Crossbar in the frame behind an air shower's inner covers. It backs the seam between a screwed nozzle panel and a hinged cover, and both seal on it. Datum: the seam line, at the opening's centre.
- It fits between two upright strips 660 mm apart, its face flush with theirs.
- Each cabinet has two seams. The panel lies above the lower one and below the upper one. At both, a deck's top face lies 30 mm below the seam, its edge 1.2 mm behind the rail's face.
- Panel side: sponge gasket 5 to 27 mm from the seam, squeezed by a quarter as the screws come tight on their spacers; M5 screws 16 mm from the seam, 115 mm either side of centre.
- Cover side: lip seal 18 to 27 mm from the seam.
- Air presses the panel outward with about 330 N over 14 screws, two of them in each rail.
- Wiped with 70% isopropanol.
- 1200 a year, one version for both seams.

Two seals and a row of screws share this bar, and it has to work either way up. It is a channel folded from 1.21 mm stainless 304, 659.4 mm long. At the full 660 mm between the uprights it would have no play, and a rail that came out a little long wouldn't go in. The 0.3 mm left at each end is filled by the weld.

The web is 60 mm high, centred on the seam. Both seals end 27 mm from the seam, so they lie on the flat face, which runs to 27.6 mm before the bends begin.

Both legs are 12 mm deep. At the lower seam one leg lies on the deck, and at the upper seam, with the rail turned over, the other does. Equal legs therefore save a second version. The leg laps the deck by about 10.8 mm, enough for a weld, while the free leg stiffens the other edge.

Two 6.4 mm holes take pressed-in M5 nuts, 16 mm off the seam. The air puts only 330 / 14 = 24 N on each screw. The squeezed sponge pushes harder: a soft grade gives up to about 35 kPa at a quarter's squeeze, or 0.035 x 22 = 0.77 N on each millimetre of rail. Over the 230 mm between the screws that makes a bending moment of 0.77 x 230² / 8 = 5100 N mm. If only the panel's half of the channel carries it, with a section modulus of about 49 mm³, the stress is about 105 MPa. Stainless 304 yields at about 210 MPa, so thin sheet is enough.

CAD program (CadQuery, mm):

```python
"""Mid rail."""

import cadquery as cq

SKIN = 1.21
CLINCH_HOLE = {3: 4.2, 4: 5.4, 5: 6.4, 6: 8.7}
LIP_Y = 330
FIT_PLAY = 0.3  # at each end, between the uprights; the weld fills it
MID_RAIL = 60
RAIL_LEG = 12
COVER_SCREW_INNER = 115
RAIL_SCREW = 16


def channel(height, leg, t):
    """A channel along Y: the web's back on the YZ plane, the legs toward +X."""
    inside = (
        cq.Workplane("XY")
        .box(leg - t, 2 * (LIP_Y - FIT_PLAY), height - 2 * t, centered=(False, True, True))
        .edges("|Y and <X")
        .fillet(t)
        .translate((t, 0, 0))
    )
    return (
        cq.Workplane("XY")
        .box(leg, 2 * (LIP_Y - FIT_PLAY), height, centered=(False, True, True))
        .edges("|Y and <X")
        .fillet(2 * t)
        .cut(inside)
    )


MID_RAIL_NUTS = [(s * COVER_SCREW_INNER, RAIL_SCREW) for s in (-1, 1)]


def rail(height):
    return channel(height, RAIL_LEG, SKIN)


def make_mid_rail():
    nut_holes = (
        cq.Workplane("YZ")
        .pushPoints(MID_RAIL_NUTS)
        .circle(CLINCH_HOLE[5] / 2)
        .extrude(SKIN)
    )
    return rail(MID_RAIL).cut(nut_holes)


result = make_mid_rail()
```
